- Cross frame of an underwater vehicle, below its lifting eye. It passes the lift into the frame and carries four pressure housings. Positions are (y, z) from the centre plane and wing plane, in mm.
- Lift: 28 kN up, half from a plate on each side at |y| 234.5, by M10 screws at z 75 and 120.
- Housings: 300 across at (±162, −132) and (0, 145), 180 across at (0, −400), each in 3 mm of rubber. The top one must lift straight out.
- Two rails rest on it from |y| 235 outward, underside z 20; M8 screws at |y| 270 and about 394.
- Two 40 mm square tubes at |y| 122, tops at z −410, one M8 screw each.
- Keel tub: 13 mm wall, rim z −293, outer face |y| 257 at z −424, narrowing downward at 9°; M8 screws there.
- Skin: inner radius 450 about z −7.
- 10 mm rods at (±338, −80); a cable, with its 30 mm plug, at (0, −45).
- Sea water. Five a year.

Everything this frame holds lies in one plane, so it is a flat 6061-T6 plate, laser-cut, then drilled, tapped and anodised. Five a year justify no tool.

The plate is 20 mm thick, which leaves 5 mm on each side of an M10 thread in its edge. Each lift screw carries 7 kN. Beside the lower one the saddle is 98 mm wide, so the pull is 14,000 ÷ (98 × 20) = 7 MPa. The screws pull at its edge, 49 mm off the middle, which adds 14,000 × 49 ÷ (20 × 98² ÷ 6) = 21 MPa of bending. The lift's tightest place is the saddle's foot, in line with the screws: there the housing hole below leaves 17 mm of plate under the corner at (±234.5, 20). If that takes the whole pull of its side, the shear is 14,000 ÷ (17 × 20) = 41 MPa, and 6061-T6 yields in shear at about 140 MPa. The same pull bends the strip over that hole: 20 mm farther out it is 30 mm deep, which gives up to 14,000 × 20 ÷ (20 × 30² ÷ 6) = 93 MPa, against a yield of 240 MPa.

The housing holes are 306.2 and 186.2 mm across, for the rubber. The top one is only a half ring that ends at z 145, so that its housing lifts out. The thinnest web between two housing holes is 15 mm.

Below the rails the plate follows the skin. A lobe reaches down inside the keel tub to z −525, with slots beside it for the tub's rim and notches in its foot for the square tubes. That leaves 32 mm of plate under the lowest housing.

CAD program (FreeCAD, mm):

```python
"""Lift bulkhead."""

import math

import FreeCAD as App
import Part
from FreeCAD import Vector

HULL_PROFILE = [(14, 8), (15, 255), (275, 325), (795, 715), (1365, 480), (2115, 440), (2585, 385), (2845, 130), (2845, 8)]  # Bezier poles: station, radius
NOSE_Z, HULL_TILT = -34, 1  # the hull's axis rises toward the tail
WALL = 12
LINER = WALL + 0.3  # where the frame meets the fairings
KEEL_RISE = 5.2
KEEL_DEPTH = 262
KEEL_WALL = 13
KEEL_FOOT = (-660, -640)  # x, z of its bottom at the bow
KEEL_SIDE, KEEL_LEAN = (0, 264, -380), 9
KEEL_BOLT_ZS = [-455, -452, -424, -370]
PLATE = 20
RAIL_Z = 20
RAIL_Y = 235
RAIL_TOP = RAIL_Z + PLATE
BULKHEAD_XS, LOBE_FOOTS = [-775, -1120, -1570, -2020], [-485, -525, -525, -480]
RUNNER = 40
RUNNER_Y = 122
RUNNER_Z = -430
SADDLE_BOLT_ZS = (75, 120)
PADDING, PADDING_PLAY = 3, 0.1  # rubber between a housing and its bulkheads, felt between a tube and what lies in it: they take up the stock tube's tolerance
BIG_D = 300
SMALL_D = 180
BATTERY_Y, BATTERY_Z, CONTROL_Z, PAYLOAD_Z, TRUNK_Z = 162, -132, 145, -400, -45
FOAM_ROD_AT = (338, -80)
THREADS = {8: (1.25, 6.8), 10: (1.5, 8.5)}  # pitch, tap drill
X, Y, Z = Vector(1, 0, 0), Vector(0, 1, 0), Vector(0, 0, 1)
SIDES = (1, -1)  # port, starboard


def sin(a):
    return math.sin(math.radians(a))


def cos(a):
    return math.cos(math.radians(a))


def tan(a):
    return math.tan(math.radians(a))


def steps(a, b, n):
    return [a + (b - a) * k / n for k in range(n + 1)]


def meridian(inset):
    """Station and radius along the hull's profile, inset from the outside."""
    rows = []
    for t in steps(0, 1, 1600):
        poles = [complex(*p) for p in HULL_PROFILE]
        while len(poles) > 2:
            poles = [a + (b - a) * t for a, b in zip(poles, poles[1:])]
        a, b = poles
        p = a + (b - a) * t - 1j * inset * (b - a) / abs(b - a)
        rows.append((p.real, p.imag))
    return rows


def breadth(x, z, inset=0):
    """Half the hull's width at x, z."""
    station = -x * cos(HULL_TILT) + (z - NOSE_Z) * sin(HULL_TILT)
    over = x * sin(HULL_TILT) + (z - NOSE_Z) * cos(HULL_TILT)
    rows = meridian(inset)
    k = next(i for i, row in enumerate(rows) if i and row[0] >= station)
    (s0, r0), (s1, r1) = rows[k - 1], rows[k]
    r = r0 + (r1 - r0) / (s1 - s0) * (station - s0)
    return math.sqrt(max(r * r - over * over, 0))


def tapped(at, along, m, depth):
    """Tools for a tapped blind hole with its drill point."""
    pitch, d = THREADS[m]
    drilled = depth + 3 * pitch
    return [
        Part.makeCylinder(m / 2, depth + 1, at - along, along),
        Part.makeCylinder(d / 2, drilled, at, along),
        Part.makeCone(d / 2, 0, d / 2 / tan(59), at + along * drilled, along),
    ]


def through(y, z, r):
    return Part.makeCylinder(r, PLATE + 2, Vector(y, z, -PLATE / 2 - 1))


def keel_breadth(z, inset=0):
    return KEEL_SIDE[1] + (z - KEEL_SIDE[2]) * tan(KEEL_LEAN) - inset / cos(KEEL_LEAN)


def keel_height(x, over=0):
    return KEEL_FOOT[1] + (KEEL_FOOT[0] - x) * tan(KEEL_RISE) + over / cos(KEEL_RISE)


def axis_height(x):
    return NOSE_Z - x * tan(HULL_TILT)


SADDLE_Y = RAIL_Y - 0.5

HOUSINGS = {
    "port battery": ((BATTERY_Y, BATTERY_Z), BIG_D),
    "starboard battery": ((-BATTERY_Y, BATTERY_Z), BIG_D),
    "control": ((0, CONTROL_Z), BIG_D),
    "payload": ((0, PAYLOAD_Z), SMALL_D),
}


def padded_r(d):
    """Radius of the hole that takes a housing in its liner."""
    return d / 2 + PADDING_PLAY + PADDING


k = 2

x = BULKHEAD_XS[k]
xs = x - PLATE / 2, x + PLATE / 2
rim, foot = max(keel_height(v, KEEL_DEPTH) for v in xs) + 6, LOBE_FOOTS[k]
slot = keel_breadth(rim, -4)

# The plate's x is the hull's y, its y the hull's z
hull_r = min(breadth(v, axis_height(v), LINER + 0.7) for v in xs)
axis = axis_height(x)
rail_end = math.sqrt(hull_r ** 2 - (RAIL_Z - axis) ** 2)
slot_end = axis - math.sqrt(hull_r ** 2 - slot ** 2)
lobe_top = keel_breadth(rim, KEEL_WALL + 0.5)
lobe_foot = keel_breadth(foot, KEEL_WALL + 0.5)


def corner(u, v):
    return Vector(u, v, -PLATE / 2)


upper = Part.makePolygon([
    corner(-rail_end, RAIL_Z),
    corner(-SADDLE_Y, RAIL_Z),
    corner(-SADDLE_Y, CONTROL_Z),
    corner(SADDLE_Y, CONTROL_Z),
    corner(SADDLE_Y, RAIL_Z),
    corner(rail_end, RAIL_Z),
])
port = Part.Arc(corner(rail_end, RAIL_Z), corner(hull_r, axis), corner(slot, slot_end)).toShape()
lower = Part.makePolygon([
    corner(slot, slot_end),
    corner(slot, rim),
    corner(lobe_top, rim),
    corner(lobe_foot, foot),
    corner(-lobe_foot, foot),
    corner(-lobe_top, rim),
    corner(-slot, rim),
    corner(-slot, slot_end),
])
starboard = Part.Arc(corner(-slot, slot_end), corner(-hull_r, axis), corner(-rail_end, RAIL_Z)).toShape()
outline = Part.Wire(upper.Edges + [port] + lower.Edges + [starboard])
plate = Part.Face(outline).extrude(Z * PLATE)

# Round the two lower corners of the keel lobe
foot_edges = [e for e in plate.Edges if abs(e.CenterOfMass.y - foot) < 1e-3 and abs(e.CenterOfMass.z) < 1e-3]
plate = plate.makeFillet(12, foot_edges)

# Runner slots, housings and cable trunk
openings = [
    Part.makeBox(RUNNER + 0.6, 200, PLATE + 2,
                 Vector(side * RUNNER_Y - (RUNNER + 0.6) / 2, RUNNER_Z + RUNNER / 2 - 200, -PLATE / 2 - 1))
    for side in SIDES
]
openings += [through(*at, padded_r(d)) for at, d in HOUSINGS.values()]
openings.append(through(0, TRUNK_Z, 20))
plate = plate.cut(openings)

# Bolt holes
bolt_ys = (RAIL_Y + 35, round(breadth(x, RAIL_TOP, LINER)) - 55)
bolt_z = KEEL_BOLT_ZS[k]
holes = []
for side in SIDES:
    for y in bolt_ys:
        holes += tapped(Vector(side * y, RAIL_Z, 0), -Y, 8, 22)
    holes += tapped(Vector(side * RUNNER_Y, RUNNER_Z + RUNNER / 2, 0), Y, 8, 18)
    n = Vector(side * cos(KEEL_LEAN), -sin(KEEL_LEAN), 0)
    holes += tapped(Vector(side * keel_breadth(bolt_z), bolt_z, 0) - n * 9, -n, 8, 25)
    holes.append(through(side * FOAM_ROD_AT[0], FOAM_ROD_AT[1], 11 / 2))
    for z in SADDLE_BOLT_ZS:
        holes += tapped(Vector(side * SADDLE_Y, z, 0), X * -side, 10, 23)

result = plate.cut(holes)
Part.show(result)
```
